Cover the moving thumb of a prosthetic hand so that sweat and dirt stay out and the wearer gets a soft grip.

The thumb leaves the palm through an oval of 42 × 39 mm. Inside that outline lies a flat land, 3.3 mm wide, where a steel frame stops 0.5 mm above the palm cover and clamps whatever lies between. The thumb swings 70° about an axis 3.7 mm from the oval's centre. It bends 45° about a second axis, 14.5 mm from the first, and its tip is 67 mm from there. At full swing the path over the back of the root is about 44 mm long; full bend adds up to 12 mm on the wrist side. The drives have little force to spare for stretching rubber.

The finished thumb's surface comes as a shape; at the tip, the hard thumb lies 1.3 mm inside it. The pad presses with 21 N. 300 a year.

A plain tube would have to stretch over the back at each swing and would load the drive. So the root is a bellows with five crests, up to 1.3 mm high. Its folds are deepest on the back, where the 44 mm are needed, and shallow on the opposite side.

The material is silicone of 20 Shore A, pressed round a core from which the sleeve is peeled. The wall is 0.6 mm over the root and shaft, where it must fold and give; full bend draws its extra length from there. At the tip it is 1.2 mm thick and lies close, so the pad does not creep in a grip.

The hem turns inward as a flange, 3.3 mm wide and 0.7 mm thick. The frame stops at 0.5 mm, so it squeezes the hem by 0.2 mm, to hold and seal it. A hem of 0.5 mm would only fill the clamp: nothing would squeeze it, and it could slip out or let sweat in. A shallow crease marks the tip, and a recess 0.3 mm deep forms the nail.

The model, in CadQuery:

```python
"""Thumb sleeve.

X runs toward the fingertips, Y out along the thumb, Z out of the back of its root. The tip turns toward X, so the nail faces Y.
The centre of the oval in the palm is at (28, 5.2, 1); the oval faces 53.5 degrees from Y toward the palm.
"""

import math
import cadquery as cq

THUMB_ROOT = [
    (28, 5.2, 1, 0, 53.5, 21, 19.5, 2.6),
    (27.5, 10, -1, 1, 44, 20.5, 18.5, 2.5),
    (27, 16.5, -1.7, 4, 31, 19.5, 16.2, 2.5),
    (27, 23, -1, 9, 18, 18.5, 13.8, 2.8),
    (26.85, 28.5, -0.4, 15, 8, 15.85, 12.5, 2.4),
    (28, 34.5, 0, 22, 0, 13, 11.8, 2.1),
]
THUMB_SHAFT = [
    (31.5, 42, 0, 22, 0, 11.3, 11, 2),
    (35.5, 52, 0, 24, 0, 10.3, 10.2, 2),
    (39.5, 61, 0, 32, 0, 9.8, 9.6, 2),
    (45.5, 68.5, 0.2, 50, 0, 8.8, 9.3, 2.1),
    (53.5, 72.5, 0.4, 68, 0, 7.6, 9.1, 2.3),
    (60.5, 74.5, 0.6, 74, 0, 6.4, 8.5, 2.4),
    (65.5, 76, 0.8, 74, 0, 4.6, 6.4, 2.2),
    (67.5, 76.6, 0.8, 74, 0, 1.8, 2.8, 2),
]
FOLDS = [(0.9, 0.3, 1), (2.25, 1.2, 1), (3.3, 1.3, 0.9), (4.15, 1.3, 0.9), (4.8, 1, 0.6)]  # place of the crest, counted in rings; its height; share of the floor's depth
FOLDS_END = 5.5
FOLD_DEPTHS = (2.9, 2.3, 1.5, 0.3, -0.3, -0.4, -0.2, -0.1, -0.1, -0.1, -0.1, 0.1, 1, 1.8, 2.2, 2.7)  # of the floors, round the thumb from its back
FOLD_WALL = 0.6
SLEEVE_WALL = 1.2
CREASE, CREASE_DEPTH = 8, 0.4  # ring at which the tip begins
THUMB_NAIL = (59, 0.6, 8, 6.3)  # x, z and half sizes; the recess has its middle 1.5 short of this x
WINDOW_LAND = 3.3
HEM_T = 0.7  # before clamping: the frame stops at 0.5 and squeezes the hem by 0.2
HEM_WALL = 1.1
SLEEVE_HEM = [(0, 0), (-WINDOW_LAND, 0), (-WINDOW_LAND, HEM_T), (-HEM_WALL, HEM_T)]


def eased(rows, steps):
    """The rows, with further ones between them on curves that never overshoot."""
    rates = [[v - u for u, v in zip(a, b)] for a, b in zip(rows, rows[1:])]
    slopes = [rates[0], *([2 * p * q / (p + q) if p * q > 0 else 0 for p, q in zip(a, b)] for a, b in zip(rates, rates[1:])), rates[-1]]
    return [
        [(1 + 2 * t) * (1 - t) ** 2 * a + t * (1 - t) ** 2 * p + t * t * (3 - 2 * t) * b + t * t * (t - 1) * q
         for a, b, p, q in zip(rows[k], rows[k + 1], slopes[k], slopes[k + 1])]
        for k in range(len(rates)) for t in (i / steps for i in range(steps))
    ] + [list(rows[-1])]


def running(lengths):
    """The distance run before each length and after the last."""
    run = [0]
    for length in lengths:
        run.append(run[-1] + length)
    return run


def span(run, along):
    """The number of the length in which a distance falls."""
    return sum(start <= along for start in run) - 1


def oval(a, b, above, below, count):
    """Evenly spaced points round an oval of half sizes a and b, starting underneath, which at the thumb's root is its back."""
    fine = []
    for k in range(721):
        c, s = polar(1, k / 2 - 90)
        n = above if s > 0 else below
        r = (abs(c) ** n + abs(s) ** n) ** (-1 / n)
        fine.append((a * r * c, b * r * s))
    run = running(math.dist(p, q) for p, q in zip(fine, fine[1:]))
    points = []
    for k in range(count):
        along = run[-1] * k / count
        i = span(run, along)
        share = (along - run[i]) / (run[i + 1] - run[i])
        points.append(tuple(u + (v - u) * share for u, v in zip(fine[i], fine[i + 1])))
    return points


def inset(rings, wall):
    """Rings that lie one wall further in; the first and the last stay in their planes."""
    inner = []
    for i, points in enumerate(rings):
        n = len(points)
        if i in (0, len(rings) - 1):
            ways = [(points[n // 3] - points[0]).cross(points[2 * n // 3] - points[0])] * n
        else:
            ways = [b - a for a, b in zip(rings[i - 1], rings[i + 1])]
        inner.append([p - (points[(k + 1) % n] - points[k - 1]).cross(ways[k]).normalized() * wall for k, p in enumerate(points)])
    return inner


def even_outline(p):
    """A closed spline that is the same curve whichever point it starts from."""
    way = sum(((p[-k] - p[k]) * (3 * (math.sqrt(3) - 2) ** k) for k in range(1, len(p))), cq.Vector(0, 0, 0))
    edge = cq.Edge.makeSpline([*p, p[0]], tangents=[way, way], parameters=list(range(len(p) + 1)), scale=False)
    return cq.Wire.assembleEdges([edge])


def ring_place(x, y, z, lean, roll, *_):
    return (
        cq.Location((x, y, z))
        * cq.Location((0, 0, 0), (1, 0, 0), -roll)
        * cq.Location((0, 0, 0), (0, 0, 1), -lean)
        * cq.Location((0, 0, 0), (1, 0, 0), -90)
    )


def thumb_ring(row, grow=0.0, lift=0.0):
    plane, (a, b, n) = cq.Plane(ring_place(*row)), row[-3:]
    return [plane.toWorldCoords((u, v, lift)) for u, v in oval(a + grow, b + grow, n, n, len(FOLD_DEPTHS))]


THUMB_STEPS = 20
THUMB_ROWS = eased(THUMB_ROOT + THUMB_SHAFT, THUMB_STEPS)


def thumb_row(place):
    """The ring at a place between the given ones."""
    return THUMB_ROWS[round(place * THUMB_STEPS)]


def wave(tips, aside):
    """Three points on each round tip of a wave with straight flanks, moved aside from its middle line. tips: (along, height), crests and floors in turn, between two end points."""
    circles = [(cq.Vector(*tips[0], 0), 0)]
    for k, (before, (along, height), after) in enumerate(zip(tips, tips[1:], tips[2:])):
        steps = [(abs(p[0] - along), min(abs(p[1] - height) + 0.1, abs(p[0] - along))) for p in (before, after)]
        radius = (-1) ** k * 0.8 * min((run**2 + rise**2) / (4 * rise) for run, rise in steps)
        circles.append((cq.Vector(along, height - radius, 0), radius))
    circles.append((cq.Vector(*tips[-1], 0), 0))
    normals = []
    for (p, r), (q, s) in zip(circles, circles[1:]):
        way, c = (q - p).normalized(), (r - s) / (q - p).Length
        normals.append(way * c + cq.Vector(-way.y, way.x, 0) * math.sqrt(1 - c * c))
    return [centre + normal * (radius + aside) for (centre, radius), a, b in zip(circles[1:], normals, normals[1:]) for normal in (a, (a + b).normalized(), b)]


def fold_rings(inside):
    """The bellows, laid on the smooth root of the thumb."""
    half, lines = FOLD_WALL / 2, []
    smooth = [thumb_ring(row) for row in THUMB_ROWS[:round(FOLDS_END * THUMB_STEPS) + 2]]
    for points, under, depth in zip(zip(*smooth), zip(*inset(smooth, 1)), FOLD_DEPTHS):
        run = running((q - p).Length for p, q in zip(points, points[1:]))
        crests = [run[round(at * THUMB_STEPS)] for at in (*(fold[0] for fold in FOLDS), FOLDS_END)]
        tips = [tip for (_, high, share), a, b in zip(FOLDS, crests, crests[1:]) for tip in ((a, high - half), ((a + b) / 2, min(-share * depth, high - 0.9) - half))]
        line = []
        for p in wave([(0, -half), *tips[:-1], (tips[-1][0], min(tips[-1][1], -FOLD_WALL)), (crests[-1], -half)], -half if inside else half):
            k = span(run, p.x)
            a, b = (points[i] + (points[i] - under[i]) * p.y for i in (k, k + 1))
            line.append(a + (b - a) * ((p.x - run[k]) / (run[k + 1] - run[k])))
        lines.append(line)
    return [list(points) for points in zip(*lines)]


def shaft_places(short=0):
    return [k / 4 for k in range(round(4 * FOLDS_END), 4 * (len(THUMB_ROOT + THUMB_SHAFT) - 1 - short) + 1)]


def loft_face(rims, ruled=False):
    """The skin through the rims, without the loft's ends."""
    return cq.Solid.makeLoft(rims, ruled).Faces()[0]


def thumb_form(inside=False):
    """The sleeve's outside from its window in the palm to its tip, or the room inside it."""
    if inside:
        shaft = [thumb_ring(thumb_row(at), -FOLD_WALL - (SLEEVE_WALL - FOLD_WALL) * min(max(at + 1 - CREASE, 0), 1)) for at in shaft_places(1)]
    else:
        shaft = [thumb_ring(thumb_row(at), -CREASE_DEPTH * (at == CREASE)) for at in shaft_places()]
    root = [thumb_ring(THUMB_ROOT[0], *SLEEVE_HEM[-inside]), *fold_rings(inside)]
    rims = [even_outline(points) for points in root + shaft]
    joints = [*(k for k in range(len(root) + 1) if k % 3 != 2), len(root) + shaft_places().index(CREASE), len(rims) - 1]
    walls = [loft_face(rims[a:b + 1]) for a, b in zip(joints, joints[1:])]
    ends = [cq.Face.makeFromWires(rim) for rim in (rims[0], rims[-1])]
    return cq.Solid.makeSolid(cq.Shell.makeShell([*walls, *ends]))


def polar(r, angle):
    return r * math.cos(math.radians(angle)), r * math.sin(math.radians(angle))


def sleeve_skins():
    """The faces of the sleeve's outside, with its nail, and of its inside; both are open at the window."""
    x, z, a, b = THUMB_NAIL
    thumb = thumb_form()
    nail = (
        cq.Workplane("XZ", origin=(x - 1.5, THUMB_SHAFT[-1][1], z))
        .rect(2 * a, 2 * b)
        .extrude(-12)
        .edges("|Y")
        .fillet(b - 1)
        .cut(cq.Workplane(obj=thumb.moved(cq.Location((0, -0.3, 0)))))
    )
    outside = cq.Workplane(obj=thumb).cut(nail)
    skins = []
    for form in (outside, cq.Workplane(obj=thumb_form(inside=True))):
        window = form.faces("%PLANE").faces("<Y").val()
        skins.append([face for face in form.faces().vals() if not face.isSame(window)])
    return skins


def hemmed(skin_faces, steps):
    """A solid of those faces and of steps (grow, lift) round the outline of the thumb's root."""
    rims = [even_outline(thumb_ring(THUMB_ROOT[0], *step)) for step in steps]
    hem = []
    for (wide, _), (next_wide, _), a, b in zip(steps, steps[1:], rims, rims[1:]):
        if wide == next_wide:
            hem.append(loft_face([a, b], ruled=True))
        else:
            hem.append(cq.Face.makeFromWires(a, [b]) if wide > next_wide else cq.Face.makeFromWires(b, [a]))
    return cq.Solid.makeSolid(cq.Shell.makeShell([*skin_faces, *hem]))


sleeve = hemmed([face for side in sleeve_skins() for face in side], SLEEVE_HEM)

result = cq.Workplane(obj=sleeve)
```
